The base joins a palletizing robot's turning frame to its pedestal and takes in the cables. Datum: the vertical axis at the pedestal's top; front is −y; mm.

- Pedestal: eight M24 at radius 400, 7.5° either side of the diagonals. Two 35 mm sleeves, 18 high, at radius 360, 45° and 225°.
- Gear unit: output face at z 218, 310 across, held by 15 M16 from below at radii 134 and 100. It runs in oil, which a 136 × 3 O-ring in this face keeps in and an M16 × 1.5 plug in the neck lets out.
- Cable tube: 100 across, pressed in below that face; a 99 × 3 liner collar lies under its end at z 196.
- Connector plate 720 × 150, upright at y 648, centred at z 100. Lid 740 × 196 at z 207, centred at y 586. Each lies on a 2 mm rubber gasket that is squeezed to 1.6.
- Bottom plate: 3 mm sheet, held by ten M6 against the underside at z 8.
- Cable clamp: under the tunnel's roof at y 440, held by two M6 through it at x ±33.
- Stop post: 40 thick at x 362, on a 30 mm axle along x at z 48. It tips 19° each way and takes 34 kN near z 320.
- Load: 25 kN m tilting, 12.25 kN m turning.
- Damp hall. 400 a year.

The base has to be a stiff foot, a gear seat and a cable duct in one. Sand-cast ductile iron gives all three around one large core. A weldment would need many plates and would move before machining.

A round neck carries the gear face. Its ceiling is cast at z 180 and spot-faced to z 183, which leaves 35 mm of iron under the M16 heads, and the hollow below gives access to them. Behind the neck a tunnel leads the cables to a box that is open at the rear and top for the connector plate and lid.

The seats of these two are cast with 4 mm of stock and milled, to z 207 and y 648. A sand casting can be a millimetre or more out of flat over such a length, and the gaskets give only 0.4 mm, so water would get in if the seats were left as cast.

Only four pads, on the diagonals at radius 400, touch the pedestal. The underside between them is relieved by 8 mm, so little is milled and the base can't rock on its middle. Under each bolt a rib brings the iron down to the pad.

One sleeve fits a round hole. The other fits a slot 2 mm longer than its width, so it sets only the angle.

The post's pocket has two sloping flanks. The tipped post lies against one of them, and the casting takes the blow.

CAD program (build123d, mm):

```python
"""Base."""

import math
from collections import defaultdict
from functools import cache
from typing import NamedTuple
from build123d import *

STOCK = 4  # on cast faces that are machined
DRAFT = 2
LEAD_IN = 0.8
SPOT_STOCK = 3  # on the spot faces under screw heads inside the castings
GAUGE_D = 8  # reamed holes that a gauge pin lines up at each axis's zero
PITCH = {3: 0.5, 4: 0.7, 5: 0.8, 6: 1, 8: 1.25, 10: 1.5, 12: 1.75, 16: 2, 20: 2.5, 24: 3}
CLEAR = {3: 3.4, 4: 4.5, 5: 5.5, 6: 6.6, 8: 9, 10: 11, 12: 13.5, 16: 17.5, 20: 24, 24: 30}
HEAD = {3: 5.5, 4: 7, 5: 8.5, 6: 10, 8: 13, 10: 16, 12: 18, 16: 24}  # ISO 4762
BASE_HALF = 405
BASE_OUTLINE = [(-245, -390, 130), (0, -420, 900), (245, -390, 130), (BASE_HALF, -245, 130), (BASE_HALF, 668, 30), (-BASE_HALF, 668, 30), (-BASE_HALF, -245, 130)]
BASE_ROOM_OUTLINE = [(-235, -368, 90), (235, -368, 90), (382, -236, 90), (382, 630, 20), (-382, 630, 20), (-382, -236, 90)]
BASE_RIM_H, BASE_RELIEF, NECK_Z, NECK_R = 80, 8, 224, 205
DECK_PROFILE = [(0, 60, 0), (394, 60, 0), (394, 78, 0), (262, 122, 30), (238, 168, 25), (NECK_R + 3, 186, 25), (NECK_R, NECK_Z + STOCK, 0), (0, NECK_Z + STOCK, 0)]
NECK_CEILING = 183
DECK_ROOM_PROFILE = [(0, 20, 0), (320, 20, 0), (318, 74, 15), (232, 106, 30), (186, NECK_CEILING - SPOT_STOCK, 12), (0, NECK_CEILING - SPOT_STOCK, 0)]
BASE_BOLT_R, BASE_BOLT_Z, BASE_BOLT_ANGLES = 400, 76, [q + a for q in (0, 90, 180, 270) for a in (37.5, 52.5)]
SLEEVE_D = 35
SLEEVE_L = 20
BOX_HALF, BOX_FRONT, BOX_REAR, BOX_H = 401, 470, 716, 215
TUNNEL_HALF, TUNNEL_H, BASE_WALL = 218, 192, 19
WING_FRONT, WING_T, LIFT_Y, LIFT_Z, LIFT_D = 325, 36, 365, 174, 32
LID_L = 740
LID_W = 196
LID_Y = 586
LID_Z = 207
PANEL_L = 720
PANEL_H = 150
PANEL_Y = 648
PANEL_Z = 100
FLANGE_W = 20
LID_DRAIN_X, EARTH_LEDGE = 141, (-240, 528, 150)
POST_X, POST_AXLE_Z, POST_T, POST_TILT = 362, 48, 40, 19  # the stop post of axis 1 tips over to either side, which gives the full turn
POST_HEEL_R = 36
POST_FLANK = 8
POST_AXLE = (30, 90)
POST_PAD_L = 250
POST_PAD_W = 76
POST_PAD_Z = 112
POST_POCKET_L = 152
POST_DRAIN_Z = 17
POST_KEEPER_AT = (12, 18)  # from the axle to the screw whose washer keeps it in
TUBE_D = 100
TUBE_BORE = 90
BASE_CLAMP = (0, 440, 140)
CLAMP_SCREW = 33
SWING_GAUGE_R = 305
SWING_GAUGE_Z = 274
DRAIN_R = 59
DRAIN_Z = 203
DRAIN_ANGLE = 60
O_RINGS = {"Main": (136, 3), "Wrist": (86, 3), "Skirt": (410, 3), "Plate": (380, 3), "Platform": (160, 2)}  # bore and cord
SQUEEZED = 0.8


class Reducer(NamedTuple):
    """A two-stage cycloidal reducer; z runs from its output face toward the motor."""
    body_d: float
    flange_d: float
    flange: tuple  # from, to
    case: tuple
    output_d: float
    bore: float
    seal: tuple
    discs: tuple  # the room of both discs
    bearing_w: float
    gears: tuple
    pins: int
    pin_r: float
    pin_d: float
    throw: float
    journal_d: float
    module: float
    sun: int
    planet: int
    ring_screws: tuple  # size, count, radius
    output_screws: tuple  # size, depth, (radius, angles in each of three clusters), ...

    @property
    def crank_r(self):
        return self.module * (self.sun + self.planet) / 2

    @property
    def ratio(self):
        return 1 + self.pins * self.planet / self.sun


SWING_GEAR = Reducer(400, 470, (10, 62), (10, 150), 310, 126, (12, 24), (62, 118), 26, (154, 174), 40, 182, 12, 2.5, 28, 2, 60, 60, (12, 16, 219), (16, 28, (134, (-20, 0, 20)), (100, (-12, 12))))
SWING_OUTPUT_Z = 218
TUBE_LEDGE_Z = SWING_OUTPUT_Z - 25  # the floor of the cable tube's seat in the base
X, Y, Z = Vector(1, 0, 0), Vector(0, 1, 0), Vector(0, 0, 1)


def polar(r, angle):
    return r * math.cos(math.radians(angle)), r * math.sin(math.radians(angle))


def ring_of(r, count, start=0):
    return [polar(r, start + 360 * k / count) for k in range(count)]


def shifted(points, by):
    return [(x + by[0], y + by[1]) for x, y in points]


def along(at, way, x=None):
    """A place whose z points along way."""
    way = Vector(way).normalized()
    x = Vector(x) if x is not None else Y if abs(way.X) > 0.9 else X
    return Plane(Vector(at), x - way * x.dot(way), way).location


def side(y):
    """The plane of a side view: x to the right, z up."""
    return Plane.XZ.offset(-y)


def upward(edges):
    face = Face(Wire(edges))
    return face if face.normal_at().Z > 0 else -face


def rounded(corners):
    """A polygon of (x, y, corner radius)."""
    points, turns = [Vector(x, y) for x, y, _ in corners], []
    for k, (point, (_, _, r)) in enumerate(zip(points, corners)):
        a, b = (points[k - 1] - point).normalized(), (points[(k + 1) % len(points)] - point).normalized()
        half = math.acos(max(-1, a.dot(b))) / 2
        turns.append((point + a * r / math.tan(half), point + (a + b).normalized() * (r / math.sin(half) - r), point + b * r / math.tan(half)) if r else (point, None, point))
    return joined(turns)


def joined(turns):
    edges = []
    for k, (start, middle, end) in enumerate(turns):
        if middle is not None:
            edges.append(Edge.make_three_point_arc(start, middle, end))
        edges.append(Edge.make_line(end, turns[(k + 1) % len(turns)][0]))
    return upward(edges)


def oblong(x0, x1, y0, y1, r=0):
    return rounded([(x0, y0, r), (x1, y0, r), (x1, y1, r), (x0, y1, r)])


def centred(length, width, r=0):
    return oblong(-length / 2, length / 2, -width / 2, width / 2, r)


def slab(face, height, edge=0, draft=DRAFT):
    """A drafted extrusion from z = 0, with its top edge rounded."""
    solid = Solid.extrude_taper(face, (0, 0, height), draft) if draft else Solid.extrude(face, (0, 0, height))
    return solid.fillet(edge, solid.edges().group_by(Axis.Z)[-1]) if edge else solid


def boss(at, way, d, length, draft=DRAFT):
    """A round boss that is d across at its tip."""
    plane = Plane(along(at, way))
    return Solid.make_cone(d / 2 + length * math.tan(math.radians(draft)), d / 2, length, plane) if draft else Solid.make_cylinder(d / 2, length, plane)


def spun(corners):
    """A profile of (r, z) or (r, z, corner radius), turned about z."""
    return Solid.revolve(Plane.XZ * rounded([(*c, 0)[:3] for c in corners]), 360, Axis.Z)


class Cut(NamedTuple):
    """A machined feature: at is its mouth, way points into the metal."""
    kind: str  # face, seat, spigot, groove, sink, spot, drill, ream or tap
    at: Vector
    way: Vector
    d: float
    depth: float
    pitch: float = 0
    cored: float = 0  # the diameter that is there before

    @property
    def core_depth(self):
        return self.depth + 3 * self.pitch

    @property
    def countersunk(self):
        return self.kind == "seat" or self.kind == "ream" and self.d > 20


def faced(at, way, d, cored=0, stock=STOCK):
    return [Cut("face", Vector(at), way, d, stock, cored=cored)]


def seat(at, way, d, depth, cored=0):
    return [Cut("seat", Vector(at), way, d, depth, cored=cored)]


def grooved(at, way, ring):
    bore, cord = O_RINGS[ring]
    return [Cut("groove", Vector(at), way, bore + 2 * cord + 1, round(SQUEEZED * cord, 1), cored=bore - 1)]


def sunk(places, way, d, depth):
    return [Cut("sink", Vector(at), way, d, depth) for at in places]


def spotted(places, way, screw):
    """Spot faces whose floors lie at the places."""
    return [Cut("spot", Vector(at) - way * (SPOT_STOCK + 1), way, HEAD[screw] + 4, SPOT_STOCK + 1) for at in places]


def drilled(places, way, d, depth):
    return [Cut("drill", Vector(at), way, d, depth) for at in places]


def reamed(places, way, d, depth):
    return [Cut("ream", Vector(at), way, d, depth) for at in places]


def tapped(places, way, d, depth, pitch=0):
    return [Cut("tap", Vector(at), way, d, depth, pitch or PITCH[d]) for at in places]


def oil_way(place, plug, pitch, d, depth):
    """A drilling under a taper plug whose face lies at the place."""
    mouth, way = [(place * Pos(0, 0, 1.5)).position], -place.z_axis.direction
    return drilled(mouth, way, d, depth) + tapped(mouth, way, plug, 14, pitch)


def gauge_hole(at, way):
    return reamed([at], way, GAUGE_D, 10)


def at_z(points, z):
    return [(x, y, z) for x, y in points]


def at_y(points, y, x0=0, z0=0):
    return [(x0 + x, y, z0 + z) for x, z in points]


def machine(cuts):
    """Takes the features out of the part that is being built."""
    tools = defaultdict(list)
    for cut in cuts:
        r, core, deep = cut.d / 2, (cut.d - cut.pitch) / 2, cut.depth
        mouth = [(0, 0), (r + LEAD_IN, 0), (r, LEAD_IN)] if cut.countersunk else [(0, 0), (r, 0)]
        profile = {"face": [(0, -deep - 1), (r, -deep - 1), (r, 0), (0, 0)],
                   **dict.fromkeys(("seat", "sink", "spot"), [*mouth, (r, deep), (0, deep)]),
                   "spigot": [(r - LEAD_IN, 0), (cut.cored / 2, 0), (cut.cored / 2, deep), (r, deep), (r, LEAD_IN)],
                   "groove": [(cut.cored / 2, 0), (r, 0), (r, deep), (cut.cored / 2, deep)],
                   **dict.fromkeys(("drill", "ream"), [*mouth, (r, deep), (0, deep + 0.6 * r)]),
                   "tap": [*mouth, (r, deep), (core, deep), (core, cut.core_depth), (0, cut.core_depth + 0.6 * core)]}[cut.kind]
        tools[cut.kind, cut.d, cut.kind == "tap" or tuple(cut.way)].append(along(cut.at, cut.way) * spun(profile))
    for alike in tools.values():
        add(alike, mode=Mode.SUBTRACT, clean=False)


def sized(points, d):
    return [(x, y, d) for x, y in points]


def output_screws(gear):
    return [polar(r, cluster + a) for cluster in (0, 120, 240) for r, angles in gear.output_screws[2:] for a in angles]


BASE_BOLTS = [polar(BASE_BOLT_R, a) for a in BASE_BOLT_ANGLES]
SLEEVES = ring_of(BASE_BOLT_R - 40, 2, 45)
LID_SCREWS = [(x * (LID_L - FLANGE_W) / 6, y * (LID_W - FLANGE_W) / 2) for x in (-3, -1, 1, 3) for y in (-1, 1)]
PANEL_SCREWS = [(x * (PANEL_L - FLANGE_W) / 6, z * (PANEL_H - FLANGE_W) / 2) for x in (-3, -1, 1, 3) for z in (-1, 1)]
POST_AXLE_AT, BASE_CLAMP_SCREWS = (BASE_HALF, 0, POST_AXLE_Z), shifted(ring_of(CLAMP_SCREW, 2), BASE_CLAMP)
POST_KEEPER = Pos(BASE_HALF, 0, BASE_RELIEF) * Rot(0, -DRAFT, 0) * along((0, 0, POST_AXLE_Z - BASE_RELIEF), X) * Pos(POST_KEEPER_AT)
SLEEVE_SLOT = Pos(*SLEEVES[1]) * SlotOverall(SLEEVE_D + 2, SLEEVE_D, rotation=45).face()  # the second sleeve only sets the angle
LID_SEAT = Pos(0, LID_Y, LID_Z) * oblong(-LID_L / 2 - 3, LID_L / 2 + 3, -LID_W / 2 - 3, LID_W / 2 + 3, 13)  # both seats are milled flat for their gaskets
PANEL_SEAT = side(PANEL_Y) * Pos(0, PANEL_Z) * oblong(-PANEL_L / 2 - 3, PANEL_L / 2 + 3, -PANEL_H / 2 - 3, PANEL_H / 2 + 3, 13)
FOOT_PAD_D, BOTTOM_SCREWS = 250, [(s * x, y) for s in (-1, 1) for x, y in ((90, -391), (393, -110), (393, 110), (393, 480), (230, 641))]
DRAIN_PLUG = Rot(0, 0, DRAIN_ANGLE) * along((NECK_R + 1, 0, DRAIN_Z), X)
BASE_MILLED = (faced((0, 0, NECK_Z), -Z, 2 * NECK_R + 8, cored=TUBE_BORE - 4)
               + seat((0, 0, NECK_Z), -Z, SWING_GEAR.output_d, NECK_Z - SWING_OUTPUT_Z, cored=TUBE_BORE)
               + seat((0, 0, SWING_OUTPUT_Z), -Z, TUBE_D, SWING_OUTPUT_Z - TUBE_LEDGE_Z, cored=TUBE_BORE - 4) + grooved((0, 0, SWING_OUTPUT_Z), -Z, "Main")
               + [Cut("sink", Vector(0, 0, TUBE_LEDGE_Z), -Z, TUBE_BORE + 5, 10, cored=TUBE_BORE)]
               + sunk(at_z(BASE_BOLTS, BASE_BOLT_Z + 20), -Z, 54, 20) + spotted(at_z(output_screws(SWING_GEAR), NECK_CEILING), Z, 16)
               + [cut for at in at_z(ring_of(BASE_BOLT_R, 4, 45), 0) for cut in faced(at, Z, FOOT_PAD_D + 8)] + [cut for at in at_z(SLEEVES, 0) for cut in seat(at, Z, SLEEVE_D, SLEEVE_L)])
BASE_DRILLED = (drilled(at_z(BASE_BOLTS, BASE_BOLT_Z), -Z, CLEAR[24], BASE_BOLT_Z + 1)
                + drilled(at_z(output_screws(SWING_GEAR), SWING_OUTPUT_Z), -Z, CLEAR[16], SWING_OUTPUT_Z - NECK_CEILING + 1)
                + tapped([(x, LID_Y + y, LID_Z) for x, y in LID_SCREWS], -Z, 6, 12) + tapped(at_y(PANEL_SCREWS, PANEL_Y, 0, PANEL_Z), -Y, 6, 12)
                + reamed([POST_AXLE_AT], -X, POST_AXLE[0], POST_AXLE[1] + 2) + gauge_hole((0, SWING_GAUGE_R, SWING_GAUGE_Z), -Z) + tapped([EARTH_LEDGE], -Z, 6, 14)
                + tapped([POST_KEEPER.position], -POST_KEEPER.z_axis.direction, 6, 12) + drilled([(BASE_HALF, 0, POST_DRAIN_Z)], -X, 6, 25)
                + tapped([(157, -401, 40)], Y, 4, 10) + tapped([(172, -399, 40), (0, -414, 18)], Y, 6, 12) + tapped([(BOX_HALF + 2, 619, 74)], -X, 8, 14)  # for a scale plate, and for a bonding lead
                + tapped(at_z(BOTTOM_SCREWS, BASE_RELIEF), Z, 6, 11) + drilled(at_z(BASE_CLAMP_SCREWS, TUNNEL_H), -Z, CLEAR[6], BASE_WALL + 1)
                + oil_way(DRAIN_PLUG, 16, 1.5, 12, NECK_R + 4 - DRAIN_R) + drilled([(*polar(DRAIN_R, DRAIN_ANGLE), SWING_OUTPUT_Z)], -Z, 8, SWING_OUTPUT_Z - DRAIN_Z + 3)
                + [cut for s in (-1, 1) for cut in drilled([(s * BOX_HALF, LIFT_Y, LIFT_Z)], X * -s, LIFT_D, WING_T + 1)])


@cache
def base_skin():
    with BuildPart() as skin:
        add(Pos(0, 0, BASE_RELIEF) * slab(rounded(BASE_OUTLINE), BASE_RIM_H - BASE_RELIEF, 8))
        with BuildSketch(Plane.XY.offset(-STOCK)):  # four feet
            with PolarLocations(BASE_BOLT_R, 4, 45):
                Circle(FOOT_PAD_D / 2)
            add(rounded(BASE_OUTLINE), mode=Mode.INTERSECT)
        extrude(amount=BASE_RELIEF + STOCK)
        add(spun(DECK_PROFILE))
        for angle in (45, 135, 225, 315):  # a pocket for each pair of bolts
            add(Rot(0, 0, angle) * Pos(BASE_BOLT_R + 10, 0, BASE_RIM_H + 40) * Rot(180, 0, 0) * slab(oblong(-70, 70, -115, 115, 62), 40, draft=25), mode=Mode.SUBTRACT)
        add(Pos(0, 0, 60) * slab(oblong(-TUNNEL_HALF, TUNNEL_HALF, 60, BOX_FRONT + 60, 50), TUNNEL_H - 60, 22, draft=8))
        box = Plane.YZ.offset(-BOX_HALF) * slab(rounded([(BOX_FRONT - 6, 14, 0), (667, 14, 0), (BOX_REAR, BOX_H, 0), (BOX_FRONT, BOX_H, 0)]), 2 * BOX_HALF, draft=0)
        wings = [Plane.YZ.offset(x) * slab(rounded([(WING_FRONT - 8, 60, 0), (BOX_FRONT + 30, 60, 0), (BOX_FRONT + 30, BOX_H - 4, 0), (WING_FRONT, BOX_H - 4, 38)]), WING_T, draft=0)
                 for x in (-BOX_HALF, BOX_HALF - WING_T)]
        add([box.fillet(10, box.edges().filter_by_position(Axis.Z, 20, BOX_H + 1)), *wings])
        add(Pos(POST_X, 0, 60) * slab(oblong(-POST_PAD_W / 2, POST_PAD_W / 2, -POST_PAD_L / 2 - 4, POST_PAD_L / 2 + 4, 8), POST_PAD_Z - 60))
        add(Pos(0, 0, 60) * slab(oblong(-14, 14, -385, -250, 8), 42, 4, draft=5))  # calibration rib
        add(Pos(0, 0, 60) * slab(oblong(-92, 0, -368, -250, 8), 37, 2, draft=5))  # and the level pad beside it
        add(boss((-285, 38, 100), Z, 20, 19, 8))  # a datum of the casting
        add(boss((0, SWING_GAUGE_R, TUNNEL_H - 1), Z, 28, SWING_GAUGE_Z - TUNNEL_H + 1, 4))
        extrude(side(BOX_FRONT - 8) * Pos(LID_DRAIN_X, BOX_H + 1) * rounded([(-23, 0, 0), (0, -22, 4), (23, 0, 0)]), 24, Y, mode=Mode.SUBTRACT)  # drains the lid's recess
        extrude(Pos(0, 0, STOCK) * LID_SEAT, 20, Z, mode=Mode.SUBTRACT)
        extrude(Pos(0, STOCK, 0) * PANEL_SEAT, 90, Y, mode=Mode.SUBTRACT)
    return skin.part


@cache
def base_room():
    with BuildPart() as room:
        add(Pos(0, 0, -STOCK - 1) * slab(rounded(BASE_ROOM_OUTLINE), 70, 10))
        for angle in (45, 135, 225, 315):  # a rib under each bolt
            extrude(Rot(0, 0, angle) * Pos(BASE_BOLT_R, 0, -10) * (oblong(-70, 90, -82, 82, 30) - oblong(-12, 130, -23, 23, 15)), 80, mode=Mode.SUBTRACT)
        add(spun(DECK_ROOM_PROFILE))
        extrude(Pos(POST_X, 0, -10) * oblong(-66, 60, -95, 95, 25), 100, mode=Mode.SUBTRACT)  # the wall round the stop post's pocket
        add(Pos(0, 0, 20) * slab(oblong(BASE_WALL - TUNNEL_HALF + 8, TUNNEL_HALF - BASE_WALL - 8, 80, 600, 40), TUNNEL_H - BASE_WALL - 20, 15, draft=5))
        add(Pos(0, 0, 20) * slab(oblong(-366, 366, BOX_FRONT + BASE_WALL + 10, PANEL_Y - 28, 15), 165, 8))
        extrude(Pos(0, LID_Y, 120) * oblong(FLANGE_W - LID_L / 2, LID_L / 2 - FLANGE_W, FLANGE_W + 6 - LID_W / 2, 20, 15), LID_Z + STOCK - 119)
        extrude(side(PANEL_Y + STOCK + 1) * Pos(0, PANEL_Z) * oblong(FLANGE_W - PANEL_L / 2, PANEL_L / 2 - FLANGE_W, FLANGE_W - PANEL_H / 2, PANEL_H / 2 - FLANGE_W, 10), 60 + STOCK)
        add(Pos(EARTH_LEDGE) * brick(-15, 15, -45, 15, -24, 0, 10), mode=Mode.SUBTRACT)
        add(spun([(0, 150), (TUBE_BORE / 2 + 38, 150), (TUBE_BORE / 2 + 2, NECK_CEILING + 3), (TUBE_BORE / 2 + 2, NECK_Z + 10), (0, NECK_Z + 10)]))
    return room.part


def post_flank(angle, length):
    """A point on a tangent of the post's heel that leans out by the angle."""
    return tuple(Vector(POST_HEEL_R, length).rotate(Axis.Z, -angle))[:2]


def post_pocket():
    """The post lies against one of its two flanks; the bottom plate closes it."""
    (y0, z0), (y1, z1) = (post_flank(POST_FLANK + POST_TILT, length) for length in (-35, 120))
    vee = Plane.YZ.offset(POST_X - POST_T) * Pos(0, POST_AXLE_Z) * slab(rounded(sized([(y0, z0), (y1, z1), (-y1, z1), (-y0, z0)], 0)), 2 * POST_T, draft=0)
    return vee & Pos(POST_X, 0, BASE_RELIEF - 1) * slab(centred(POST_T + 1, POST_POCKET_L), POST_PAD_Z, draft=-DRAFT)


@cache
def base_casting():
    with BuildPart() as casting:
        add(base_skin())
        add(base_room(), mode=Mode.SUBTRACT)
        add(post_pocket(), mode=Mode.SUBTRACT)
    return casting.part


def brick(x0, x1, y0, y1, z0, z1, r=0):
    return Solid.extrude(Pos(0, 0, z0) * oblong(x0, x1, y0, y1, r), (0, 0, z1 - z0))


with BuildPart() as base:
    add(base_casting())
    extrude(LID_SEAT, STOCK + 1, Z, mode=Mode.SUBTRACT)
    extrude(PANEL_SEAT, STOCK + 1, Y, mode=Mode.SUBTRACT)
    machine(BASE_MILLED + BASE_DRILLED)
    extrude(SLEEVE_SLOT, SLEEVE_L, Z, mode=Mode.SUBTRACT)

result = base.part
```
